Design the hub that joins two hinged blades to a quadcopter's rotor shaft. The datum is a shoulder on the shaft, z up. Below it the shaft is 1.5 mm round; above it a flat lies 0.5 mm from the axis up to z 2.5, and a 0.8 mm cross hole, square to the flat, sits at z 1.3. A 1.2 x 3 mm tapping screw is to enter that hole. The blades' eyes are 4.5 mm across and 2.5 mm high with 2.95 mm bores, and turn 4.7 mm either side of the shaft. A separate cheek covers them at z 2.65, held by 1.4 mm screws. Each blade pulls outward with 8 N at 16,800 rpm, the rotor lifts 0.19 N, and torque peaks at 3.3 mN·m. The arm below ends at z -1.9. 400,000 a year; crashes are routine.

At 16,800 rpm the hub must neither slip, climb off nor shake. PA6 takes the knocks, and moulding forms the D-shaped bore at no extra step.

The D drives the rotor, and its lower edge stops on the shaft's shoulder, which sets the height. The side screw goes into a boss that ends 3 mm from the axis. Its head seats there just as its point reaches the shaft's axis inside the cross hole, so the lift is held by shape.

That screw is a weight on one side. The cheek and both hinges therefore stand 0.1 mm off the shaft on the other side to balance it.

The lower cheek is 1 mm thick and 7 mm wide. Two hinge bosses of 2.8 mm rise to z 2.65, so the blade screws clamp the upper cheek on the bosses and leave the blades free. The stem reaches down to z -1.6, 0.3 mm above the arm, with gussets under the cheek.

The model, in build123d:

```python
"""Hub. z counts from the floor on which the quadcopter stands; the shaft's shoulder, z 0 in the brief, lies at Z_FLAT = 16.4."""

import functools
import math
from collections import namedtuple
from build123d import *

WALL = 1
PILOT = 0.95
SHAFT_D = 1.5
FLAT_AT = 0.5
HINGE = 4.7  # rotor axis to each blade hinge
HUB_W, Z_HUB, Z_CHEEK = 7, 15.4, 19.05
Z_FLAT = Z_HUB + WALL  # the shaft's flat and the hub's D-bore run from here to the top
HUB_SHIFT = 0.1  # cheeks and hinges stand this far off the shaft, away from the side screw, which the spinning blades then balance
STEM_D, STEM_Z, COLLAR_D = 3, 14.8, 3.6
GUSSET_R, GUSSET_T, HINGE_RING_H = 2.7, 0.7, 0.3  # under the hub
HINGE_BOSS_D = 2.8
BLADE_PILOT = 1.1
Z_SET, SET_L, SET_BOSS_W = 17.7, 3, 2.4  # side screw: its head seats, and its point enters the shaft's cross hole as far as the axis
Via = namedtuple("Via", "x y")
LOW = (Align.CENTER, Align.CENTER, Align.MIN)


def outline(points, plane=Plane.XY):
    """A closed sketch through points: (x, y) is a corner, (x, y, r) a rounded one, Via(x, y) lies on an arc between its neighbours."""
    path = []
    if sum(a[0] * b[1] - a[1] * b[0] for a, b in zip(points, [*points[1:], points[0]])) < 0:
        points = points[::-1]
    for before, point, after in zip([points[-1], *points], points, [*points[1:], points[0]]):
        if len(point) == 2:
            path.append(point)
            continue
        corner = Vector(point[:2])
        back, on = ((Vector(p[:2]) - corner).normalized() for p in (before, after))
        half = math.radians(back.get_angle(on)) / 2
        middle = corner + (back + on).normalized() * point[2] * (1 / math.sin(half) - 1)
        start, end = (corner + way * point[2] / math.tan(half) for way in (back, on))
        path += [(start.X, start.Y), Via(middle.X, middle.Y), (end.X, end.Y)]
    with BuildSketch(plane) as sketch:
        with BuildLine():
            for before, point, after in zip([path[-1], *path], path, [*path[1:], path[0]]):
                if isinstance(point, Via):
                    ThreePointArc(before, tuple(point), after)
                elif not isinstance(after, Via):
                    Line(point, after)
        make_face()
    return sketch.sketch.face()


def turned(points, blends=()):
    """A solid of revolution about z from a profile of (radius, height) points; blends: (point, radius) for corners beside arcs."""
    with BuildPart() as part:
        with BuildSketch(Plane.XZ) as profile:
            add(outline(points))
            for point, radius in blends:
                fillet(profile.vertices().sort_by_distance(point)[0], radius)
        revolve(axis=Axis.Z)
    return part.part


def set_screw_hole():
    """Pilot hole of the side screw, from the bore outward along +y."""
    with BuildPart() as hole:
        with Locations(Location((0, 0, Z_SET), (-90, 0, 0))):
            Cylinder(PILOT / 2, HUB_W, align=LOW)
    return hole.part


@functools.cache
def hub_bore():
    """Round below, and a D from the shaft's shoulder up"""
    bore = SHAFT_D / 2 + 0.01
    with BuildPart() as room:
        add(turned([(0, STEM_Z), (bore + 0.2, STEM_Z), (bore, STEM_Z + 0.3), (bore, Z_CHEEK), (0, Z_CHEEK)]))
        with Locations((0, FLAT_AT + 0.01 + SHAFT_D / 2, Z_FLAT)):
            Box(2 * SHAFT_D, SHAFT_D, Z_CHEEK - Z_FLAT, align=LOW, mode=Mode.SUBTRACT)
    return room.part


@functools.cache
def make_hub():
    deck, hinges = Z_HUB + WALL, [(side * HINGE, -HUB_SHIFT) for side in (1, -1)]
    with BuildPart() as hub:
        with BuildSketch(Plane.XY.offset(Z_HUB)):
            with Locations((0, -HUB_SHIFT)):
                SlotCenterToCenter(2 * HINGE, HUB_W)
        extrude(amount=WALL)
        chamfer(hub.edges().group_by(Axis.Z)[0], 0.2)
        add(turned([(0, STEM_Z), (COLLAR_D / 2 - 0.1, STEM_Z), (COLLAR_D / 2, Z_HUB + 0.1), (STEM_D / 2 + 0.04, Z_HUB + 0.1), (STEM_D / 2, Z_CHEEK), (0, Z_CHEEK)]))
        gusset = outline([(-GUSSET_R, Z_HUB), (0.2 - COLLAR_D / 2, STEM_Z), (COLLAR_D / 2 - 0.2, STEM_Z), (GUSSET_R, Z_HUB)], Plane.XZ)
        for angle in (0, 90):
            extrude(gusset.rotate(Axis.Z, angle), amount=GUSSET_T / 2, both=True)
        r, ring = HINGE_BOSS_D / 2, Z_HUB - HINGE_RING_H
        with Locations(*hinges):
            add(turned([(0, ring), (r - 0.1, ring), (r, Z_HUB), (r, deck), (r - 0.03, Z_CHEEK - 0.2), (r - 0.15, Z_CHEEK), (0, Z_CHEEK)]))
        half = SET_BOSS_W / 2
        extrude(outline([(-half, deck), (half, deck), (half, Z_SET), Via(0, Z_SET + half), (-half, Z_SET)], Plane.XZ), amount=-SET_L)
        with Locations(*hinges):
            Hole(BLADE_PILOT / 2, 30)
        add(hub_bore(), mode=Mode.SUBTRACT)
        add(set_screw_hole(), mode=Mode.SUBTRACT)
    return hub.part


result = make_hub()
```
